On a harvester's saw, the chain must not climb off the open side of its drive sprocket. The sprocket is 90 mm in diameter and 16 mm wide, and is keyed to a 20 mm shaft that ends 0.5 mm below the sprocket's outer face, with an M8 thread in its end. Nothing else holds the sprocket on the shaft. Cutters stand 13 mm above the rim. Everything turns at 8,170 rev/min among chips and oil. Beside the sprocket, the bar's clamp begins 60 mm from the shaft's axis. The part comes off whenever the sprocket is changed; 120 a year.

One flat disc does both jobs: it walls in the chain and keeps the sprocket on its shaft. Because the shaft ends 0.5 mm short, a single M8 bolt presses the disc on the sprocket and not on the shaft.

The radius is 57 mm, 3 mm less than the distance to the bar's clamp. The clamp has 0.75 mm of play on its M12 bolts, and the holder that carries it 0.5 mm on its M8 screws, so the clamp can sit 1.25 mm nearer. A radius of 59 mm would cover the cutters' tips at 58 mm, but its gap of 1 mm is 0.25 mm less than that play, and the clamp could rub on the spinning disc, even a centred one. With 57 mm, at least 1.75 mm is left beside a centred disc, which still stands 5 mm higher than the chain's side links, 7 mm above the rim.

At 8,170 rev/min the rim runs at 49 m/s. The stress from spinning stays below 7,850 x 48.8² = 19 MPa, so 4 mm of laser-cut S235 is ample. Tumbling takes off the sharp edge, and zinc protects it.

The 9 mm hole leaves 0.5 mm of play on the bolt. The disc has to be centred before tightening, for balance and to keep its gap to the clamp.

CAD program (CadQuery, mm):

```python
"""Chain catcher."""

import cadquery as cq

SPROCKET_R = 45
CATCHER_T = 4
CLEAR = {3: 3.4, 4: 4.5, 5: 5.5, 6: 6.6, 8: 9, 10: 11, 12: 13.5, 16: 17.5}

piece = (
    cq.Workplane("XY")
    .circle(SPROCKET_R + 12)  # clears the bar's clamp with all its play
    .extrude(CATCHER_T)
    .faces(">Z")
    .workplane()
    .hole(CLEAR[8])
)

result = piece
```
